Needed: the rotating shaft of a direct-drive camera gimbal motor. Heights are from the motor's mounting face, toward the output.

- Two 6902 bearings (15 × 28 × 7, inner ring 19.2 mm outside) at 5 to 12 and 20 to 27 mm, with an 8 mm spacer between their inner rings that keeps the nut's force off the balls.
- An M14 × 1 nut clamps the inner rings from below, tightened to 5 N m. It ends at −1.5 mm, and a size 12 retaining clip must fit behind it.
- The magnet bell has a 50.1 mm bore, from 31 to 34 mm. It is thin and may carry no outside load.
- Output: a plate at 34 mm, on four M4 screws on a 42 mm circle.
- Cables or a 9.9 mm slip ring pass through the middle.
- Loads: 2 N m of torque; in a hard landing 300 N along the axis and 30 N m of tipping.
- 400 a year.

The bell may carry nothing, so shaft and output flange are one turned piece and the bell merely sits on it. The flange is 52 mm across and 6 mm thick, with the four M4 threads right through it. Above 31 mm it steps down to a 50 mm lip that centres the bell.

A 10 mm bore lets the cables through. Between bearing journal and bore the 30 N m bend the shaft with 113 MPa. Below the bearings the wall is thinner: 1.3 mm at the thread's relief and 1 mm at the clip groove. The nut's 5 N m pull on that end with roughly 1.8 kN, or 39 MPa at the relief. I choose 7075 for its harder threads and for margin in a landing.

The shoulder above the bearings is 19 mm across, so it meets only the inner ring. Bore, journal and thread are cut in one chucking, which keeps them on one axis. The output face follows, and the bolt holes are drilled in a jig.

CAD program (FreeCAD, mm):

```python
"""Gimbal hub."""

import FreeCAD as App
import Part
from FreeCAD import Vector
from math import cos, radians, sin

K5 = 0.005
END_PLAY = 0.1
DRIVE_H = 34
DRIVE_STEM = 27
DRIVE_FLOOR = 28
DRIVE_BOLTS = 42
DRIVE_BORE = 10
HUB_D = 52
DRIVE_BEARING = (15, 28, 7, 19.2)  # 6902
DRIVE_THREAD = 14  # M14 x 1


def polar(r, angle):
    return r * cos(radians(angle)), r * sin(radians(angle))


def square(circle):
    """Four bolts on a circle."""
    return [polar(circle / 2, a) for a in (45, 135, 225, 315)]


def spin(profile):
    """Revolves corners (r, z) about z."""
    points = [Vector(x, 0, z) for x, z in profile]
    face = Part.Face(Part.makePolygon(points + points[:1]))
    return face.revolve(Vector(0, 0, 0), Vector(0, 0, 1), 360)


HUB_STEP = 31
HUB_END = -4.5
NUT_END = -1.5
THREAD_END = 4
HUB_CLIP = (12, 23, 1.3, 10.24)

r, bore, thread, rim, groove = (DRIVE_BEARING[0] + K5) / 2, DRIVE_BORE / 2, DRIVE_THREAD / 2, HUB_D / 2, HUB_CLIP[0] / 2
near, far = NUT_END - END_PLAY, NUT_END - END_PLAY - HUB_CLIP[2] - 0.05
tip = [(bore, HUB_END), (thread - 0.7, HUB_END), (thread, HUB_END + 0.7), (thread, far), (groove, far), (groove, near), (thread, near), (thread, THREAD_END),
    (thread - 0.7, THREAD_END), (thread - 0.7, THREAD_END + 1.5), (r - 0.3, THREAD_END + 1.5), (r, THREAD_END + 1.8)]
shaft = spin([*tip, (r, DRIVE_STEM), (9.5, DRIVE_STEM), (9.5, DRIVE_FLOOR), (rim, DRIVE_FLOOR), (rim, HUB_STEP), (rim - 1, HUB_STEP),
    (rim - 1, DRIVE_H - 0.3), (rim - 1.3, DRIVE_H), (bore, DRIVE_H)])
shaft = shaft.cut([Part.makeCylinder(4 / 2, DRIVE_H - DRIVE_FLOOR, Vector(x, y, DRIVE_FLOOR)) for x, y in square(DRIVE_BOLTS)])

result = shaft
Part.show(result)
```
